A battery pallet wrapper needs a side wall under its deck, on the side that faces the load. Measure forward from the rear axle and up from the floor.

- The deck's underside is at 280 mm. A front cross plate ends the wall at 556 mm forward.
- The rear wheel, 260 mm across, has its centre at 130 mm height and must turn freely.
- Two box beams, 140 wide and 60 high, are already fixed under the deck, centred 215 and 430 mm forward. They run out through the wall and must stay open to fork tines.
- A bumper end stop sits on the inner face, 195 mm forward, between heights 64 and 128.
- A guard outside meets the outer face from 150 to 556 mm forward, up to 165 high.
- The wall must clear uneven floors by at least 20 mm.

200 a year.

This is a flat wall with awkward neighbours, so I cut it from 6 mm S235 plate by laser and weld it in. It runs from 25 mm above the floor to the deck, which leaves a little over the floor clearance asked for.

The beams lie against the deck, so there is no room for steel above them. I leave the two mouths open at the top edge, 141 wide and 60.5 deep. The wall slides up from below with half a millimetre round each beam.

The wheel gets an arch of 150 mm radius, 20 mm clear of the tyre. Below axle height the edge drops straight down, 150 mm forward of the axle. Between the rear mouth's corner and the arch about 20 mm of steel is left, and the tail over the wheel runs out to 9 mm. The tail is welded to the deck along its top, so it does not work alone. The stop and the guard both land on full plate.

The part in CadQuery (millimetres):

```python
"""Right skirt."""

import cadquery as cq

DECK_Z, DECK_T = 290, 10
UNDER = DECK_Z - DECK_T
SKIRT_X, SKIRT_Z, SKIRT_T, ARCH_R = -556, 25, 6, 150
BEAM_W = 140
BEAM_H = 60
BEAM_XS = (-430, -215)
WHEEL_D = 260
AXLE_Z = WHEEL_D / 2


def skirt(pockets):
    panel = (
        cq.Workplane("XZ")
        .moveTo((SKIRT_X - 50) / 2, (SKIRT_Z + UNDER) / 2)
        .rect(-50 - SKIRT_X, UNDER - SKIRT_Z)
        .extrude(SKIRT_T / 2, both=True)
    )
    arch = (
        cq.Workplane("XZ")
        .moveTo(-ARCH_R, 0)
        .lineTo(-ARCH_R, AXLE_Z)
        .threePointArc((0, AXLE_Z + ARCH_R), (ARCH_R, AXLE_Z))
        .lineTo(ARCH_R, 0)
        .close()
        .extrude(SKIRT_T, both=True)
    )
    beams = (
        cq.Workplane("XZ")
        .pushPoints([(x, UNDER - (BEAM_H + 0.5) / 2) for x in pockets])
        .rect(BEAM_W + 1, BEAM_H + 0.5)
        .extrude(SKIRT_T, both=True)
    )
    return panel.cut(arch).cut(beams)


result = skirt(BEAM_XS)
```
